Please design the bracket that holds the long axis's motor on a foam cutter. Datum: the motor's shaft; u toward the far pulley, v up.

The motor is a NEMA 17 with four M3 threads on a 31 mm square and a 22 mm pilot, 2 mm high. It hangs behind the bracket, its face in the plane of the beam's front. The beam begins at u 42 and is 60 mm high, centred on v -42. It offers two M5 threads at u 62, v -27 and -57. A rubber bumper on it begins at u 90.

The belt runs 17 mm ahead of the beam's face and pulls up to 46 N. The pulley's hub is 16 mm wide and starts 3.5 mm ahead of that face. The fitter must be able to slacken the belt, and take up at least 3 mm of its length. The motor's lead needs an anchor. 100 a year.

Motor face and beam face lie in one plane, so a flat plate does the job. It is laser cut from 3 mm steel, tumbled and powder coated, with no bends.

The hub starts at 3.5 mm, so it turns 0.5 mm ahead of the plate. A 35 mm window behind it clears the motor's pilot. The four 3.4 mm screw holes stand outside that window.

Two slots, 5.5 mm wide with 22 mm between their end centres, take the M5 screws. From the working position the plate can move 2 mm outward, which takes up 4 mm of belt. It can move 9 mm inward before it meets the bumper, and that slackens the belt for fitting.

The belt's pull acts about 15.5 mm from the plate's middle plane: 46 N x 15.5 mm = 0.7 N m. Across the slots that gives about 10 MPa.

Two 4 mm holes between motor and beam hold a cable tie for the lead.

The model, in CadQuery:

```python
"""X motor plate. Its origin is on the beam's middle line, 42 below the motor's shaft; its back lies on the beam's face at z = 0."""

import cadquery as cq

CLEAR = {3: 3.4, 4: 4.5, 5: 5.5, 6: 6.6}
PLATE_T = 3
BELT_V = 42
MOTOR_P = 31
MOTOR_WINDOW = 35
MOTOR_PLATE = [(81, -30, 3), (81, 30, 3), (50, 35, 30), (33, 76, 4), (-34, 76, 4), (-34, 10, 6), (28, -30, 6)]  # u, v, radius
PLATE_SCREW_V = 15
X_SLOT = (42, 64)
TIE_U, TIE_V, TIE_P, TIE_HOLE = 24, 12, 15, 4


def square(pitch, at=(0, 0)):
    return [(at[0] + i * pitch / 2, at[1] + j * pitch / 2) for i in (-1, 1) for j in (-1, 1)]


def outline(corners, thickness):
    """A plate with a polygon outline through (x, y, corner radius)."""
    body = cq.Workplane("XY").polyline([c[:2] for c in corners]).close().extrude(thickness)
    for x, y, r in corners:
        if r:
            body = body.edges(cq.selectors.NearestToPointSelector((x, y, thickness / 2))).fillet(r)
    return body


def motor_plate(slot):
    """The motor's holes are NEMA 17."""
    slot_u = sum(slot) / 2
    return (
        outline(MOTOR_PLATE, PLATE_T)
        .pushPoints([(0, BELT_V)])
        .circle(MOTOR_WINDOW / 2)
        .cutBlind(PLATE_T)
        .pushPoints(square(MOTOR_P, (0, BELT_V)))
        .circle(CLEAR[3] / 2)
        .cutBlind(PLATE_T)
        .pushPoints([(slot_u, -PLATE_SCREW_V), (slot_u, PLATE_SCREW_V)])
        .slot2D(slot[1] - slot[0] + CLEAR[5], CLEAR[5])
        .cutBlind(PLATE_T)
        .pushPoints([(TIE_U, TIE_V - TIE_P / 2), (TIE_U, TIE_V + TIE_P / 2)])
        .circle(TIE_HOLE / 2)
        .cutBlind(PLATE_T)
    )


result = motor_plate(X_SLOT)
```
